In a servo's first reduction, a brass pinion with 15 teeth of module 0.3, 20 degrees and profile shift +0.3 drives this wheel at 14.0 mm centres, 5.2 to 1. The wheel passes its torque, up to 150 mN m, to a steel pinion above it. That pinion's lower end is a toothed spigot 1.6 mm long: 13 teeth of module 0.4, shift +0.3, turned down to 5.6 mm. From the wheel's underside, the brass teeth reach from -0.5 to +2.0 mm and a fixed boss hangs at 2.4 mm. A fixed flat stands 12.3 mm from the wheel's axis. Speed is up to 3,540 rpm, in grease, and the servo reverses constantly. Yearly quantity: 10,000.

Fast reversals favour a light wheel, and the load allows one: 150 / 11.7 = 12.8 N on the teeth, or 8 N per millimetre of face. It is therefore 7075-T6 aluminium, turned, hobbed, broached and hard anodised against wear.

Fifteen teeth times 5.2 gives 78. A profile shift of -0.15 sets the centres to 13.995 mm and the tip diameter to 23.91 mm, which passes the flat with about 0.35 mm.

The disc is 1.6 mm thick, the length of the spigot, and stays 0.8 mm below the boss. It lies wholly within the brass pinion's face.

The bore is broached to the spigot's own tooth form. It grips the tips by 0.02 mm, which centres the wheel and carries the torque; the flanks take over if the grip slips. A wide chamfer at the top leads the spigot in.

The model, in build123d:

```python
"""First wheel."""

from collections import namedtuple
from math import acos, cos, degrees, pi, radians, sin, tan
from build123d import *

PRESSURE_ANGLE, BACKLASH, ROOT_ROUND = 20, 0.03, 0.5
Gear = namedtuple("Gear", "module teeth shift angle", defaults=[PRESSURE_ANGLE])
WHEEL_1 = Gear(0.3, 78, -0.15)
PINION_1 = Gear(0.4, 13, 0.3)
Spigot = namedtuple("Spigot", "d bore")
SPIGOT_1 = Spigot(5.6, 4.8)
PRESS, FLANK_PLAY = 0.02, 0.02  # the grip on the tips carries twice the stall torque, yet leaves the pinion's bore free on its shaft
EDGE_BREAK = 0.15
WHEEL_1_T = 1.6


def section(points):
    """Half section of a turned piece, from (diameter, height) points."""
    with BuildSketch(Plane.XZ) as sketch:
        Polygon(*[(d / 2, z) for d, z in points], align=None)
    return sketch.sketch


def tip_d(gear):
    return round(gear.module * (gear.teeth + 2 + 2 * gear.shift), 2)


def root_d(gear):
    return gear.module * (gear.teeth - 2.5 + 2 * gear.shift)


def flank(gear, low_d, high_d, thinning, count=3):
    """(radius, degrees from the tooth's middle) up one flank; below the base circle it is radial."""
    alpha = radians(gear.angle)
    pitch_r = gear.module * gear.teeth / 2
    base_r = pitch_r * cos(alpha)
    thickness = gear.module * (pi / 2 + 2 * gear.shift * tan(alpha)) - thinning

    def half_angle(r):
        roll = acos(min(base_r / r, 1))
        return degrees(thickness / (2 * pitch_r) + tan(alpha) - alpha - tan(roll) + roll)

    start = max(low_d / 2, base_r)
    radii = [low_d / 2] * (start > low_d / 2) + [start + (high_d / 2 - start) * k / (count - 1) for k in range(count)]
    return [(r, half_angle(r)) for r in radii]


def polar(r, angle):
    return r * cos(radians(angle)), r * sin(radians(angle))


def toothed(gear, thinning, root, foot, tip, crest=0.0):
    """Teeth round Z, one of them on +X. The flanks run from the diameter foot to tip, less a rounded crest, and the gaps are rounded down to root."""
    side, pitch = flank(gear, foot, tip - 2 * crest, thinning), 360 / gear.teeth
    edges = []
    for k in range(gear.teeth):
        rising, falling = ([Vector(polar(r, k * pitch + way * a)) for r, a in side] for way in (-1, 1))
        for points in (rising, falling):
            edges += [Edge.make_line(*points[:2])] * (len(points) == 4) + [Edge.make_three_point_arc(*points[-3:])]
        edges.append(Edge.make_three_point_arc(rising[-1], polar(tip / 2, k * pitch), falling[-1]))
        edges.append(Edge.make_three_point_arc(falling[0], polar(root / 2, (k + 0.5) * pitch), polar(foot / 2, (k + 1) * pitch - side[0][1])))
    return Face(Wire(edges))


def socket(pinion, spigot):
    """The broached bore that takes a pinion's spigot."""
    return toothed(pinion, BACKLASH - 2 * FLANK_PLAY, spigot.bore, spigot.bore, spigot.d - PRESS)


def cut_teeth(gear, height):
    """The room that the hob leaves standing."""
    outline = toothed(gear, BACKLASH, root_d(gear), root_d(gear) + ROOT_ROUND * gear.module, tip_d(gear) + 0.1)
    with BuildPart() as teeth:
        extrude(Plane.XY.offset(-1) * outline, amount=height + 2, dir=(0, 0, 1))
    return teeth.part


def bore_profile(d, height, mouth=None):
    """A through bore from the top down, broken at both ends; mouth: a wider lead-in at the top."""
    mouth = mouth or d + 2 * EDGE_BREAK
    return [(mouth, height), (d, height - (mouth - d) / 2), (d, EDGE_BREAK), (d + 2 * EDGE_BREAK, 0)]


def socket_profile(spigot, height):
    return bore_profile(spigot.bore, height, spigot.d + 0.2)


def rim_profile(d, height):
    return [(d - 2 * EDGE_BREAK, 0), (d, EDGE_BREAK), (d, height - EDGE_BREAK), (d - 2 * EDGE_BREAK, height)]


Blank = namedtuple("Blank", "outside inside")
WHEEL_1_BLANK = Blank(rim_profile(tip_d(WHEEL_1), WHEEL_1_T), socket_profile(SPIGOT_1, WHEEL_1_T))


def turned(blank):
    with BuildPart() as piece:
        revolve(section(blank.outside + blank.inside), Axis.Z)
    return piece.part


blank = WHEEL_1_BLANK
gear = WHEEL_1
pinion = PINION_1
spigot = SPIGOT_1

height = blank.outside[-1][1]
with BuildPart() as piece:
    add(turned(blank))
    add(cut_teeth(gear, height), mode=Mode.INTERSECT)
    if pinion:
        extrude(socket(pinion, spigot), amount=height, dir=(0, 0, 1), mode=Mode.SUBTRACT)

result = piece.part
```
